Lower front pivot of a walking robot's knee: two cranks in the middle carry the shin's two side plates through this shaft. Dimensions are in mm from its middle, the same on both sides.

1. Crank bushes, 4 bore, from 2 to 5.
2. Shin bushes, 4 bore, from 19.5 to 22.5. Loose sleeves fill the space between.
3. The shaft is pushed in endwise once the cranks are in place; sleeves and shin plates then slide on from both ends.
4. It must not work out sideways. Room for retention: within 6 of the axis, out to 30.
5. Standing on one toe puts 98 N through the pivot, half at each side. Allow three times that for knocks.
6. The shin turns on it with every step, in grease.

Four are needed a year.

Everything slides over this shaft from its ends, so it can have no shoulder: it is a plain 3.96 mm rod, 55.2 mm long. Set collars of 5 mm retain it outside the shin bushes, with 0.1 mm of play. Their screws sit in grooves 3.6 mm across, so they can't creep, and burrs stay below the running surface. Chamfered ends help it into the bushes.

Bending sets the material. Each side carries 49 N over 17.5 mm between crank and shin bush: 49 × 17.5 / 6.1 = 141 MPa. A knock of three times that gives about 420 MPa, which would bend soft stainless steel. I use 420 steel, hardened to 48 HRC, which also wears well against bronze. It is turned and grooved first, then hardened, and ground centreless to size.

CAD program (CadQuery, mm):

```python
"""Shaft C."""

import math
import cadquery as cq

SHEET = 1.5
PLATE = 2.0
RUN = 0.04
LEAD_IN = 0.3
END_PLAY = 0.1
SERVO_H = 38
PIVOT = 4
COLLAR_L = 5
SET_GROOVE_D, SET_GROOVE_W = 3.6, 2.65  # a pivot collar's screw sits in it, which sets the end play
SHIN_X = SERVO_H / 2
SHIN_OUT = SHIN_X + SHEET
SHAFT_C_L = 2 * (SHIN_OUT + PLATE + END_PLAY + COLLAR_L)


def groove(diameter, width, start):
    """What a grooving tool takes out of a pivot, from the start toward +z."""
    return cq.Workplane("XY", origin=(0, 0, start)).circle(PIVOT).circle(diameter / 2).extrude(width)


def set_groove(end):
    """Where the groove for a collar's screw begins, if the collar is flush with that end."""
    return end - math.copysign(COLLAR_L / 2, end) - SET_GROOVE_W / 2


result = (
    cq.Workplane("XY")
    .circle((PIVOT - RUN) / 2)
    .extrude(SHAFT_C_L / 2, both=True)
    .faces("<Z or >Z")
    .edges()
    .chamfer(LEAD_IN)
    .cut(groove(SET_GROOVE_D, SET_GROOVE_W, set_groove(-SHAFT_C_L / 2)))
    .cut(groove(SET_GROOVE_D, SET_GROOVE_W, set_groove(SHAFT_C_L / 2)))
)
```
